Behind a rail cart's frame hangs a low battery platform, and a post at each rear corner joins the two. The datum is the frame's outer rear corner, at its underside. The platform's side bearer, a 40 × 40 × 4 mm tube, has its top 230 mm below; its outer side is flush with the frame's, and it ends 40 mm ahead of the frame's rear face. A skirt sheet begins 42 mm ahead of that face. The post may have to carry a person's 1 kN at the platform's edge, 745 mm behind its axis, with 0.34 kN of battery weight at 390 mm. Forty are needed a year.

The load hangs well behind the post, so bending decides its section: 1 × 745 + 0.34 × 390 = 878 N m.

Square tube in S235, 40 × 40 × 4 mm, has a section modulus of about 5,900 mm³, which gives some 150 MPa against a yield of 235. That assumes the post takes the whole moment alone. The same tube as the bearer means one stock size, and the side walls of both line up at the lower joint.

The post is sawn square at 230 mm, stands on the bearer's end and is welded under the frame's corner. At 40 mm deep it stays 2 mm clear of the skirt. Both ends are closed by what they are welded to, so it needs no caps.

The model, in FreeCAD:

```python
"""Corner post, upright. The origin is the middle of its foot: 230 below the frame's underside, 20 in from the frame's outer and rear faces."""

import FreeCAD as App
import Part
from FreeCAD import Vector

FRAME_Z = 380
PLATFORM_Z = 155
PLATFORM_T = 5
BEARER = (40, 40, 4, 5)
UNDER_Z = PLATFORM_Z - PLATFORM_T


def rounded_bar(w, h, corner, length):
    bar = Part.makeBox(w, h, length, Vector(-w / 2, -h / 2, 0))
    uprights = [e for e in bar.Edges if abs(e.Vertexes[0].Z - e.Vertexes[1].Z) > length / 2]
    return bar.makeFillet(corner, uprights)


def box_section(w, h, wall, corner, length):
    outer = rounded_bar(w, h, corner, length)
    inner = rounded_bar(w - 2 * wall, h - 2 * wall, corner - wall, length)
    return outer.cut(inner)


CORNER_POST_L = FRAME_Z - UNDER_Z
section = BEARER
length = CORNER_POST_L

result = box_section(*section, length)
Part.show(result)
```
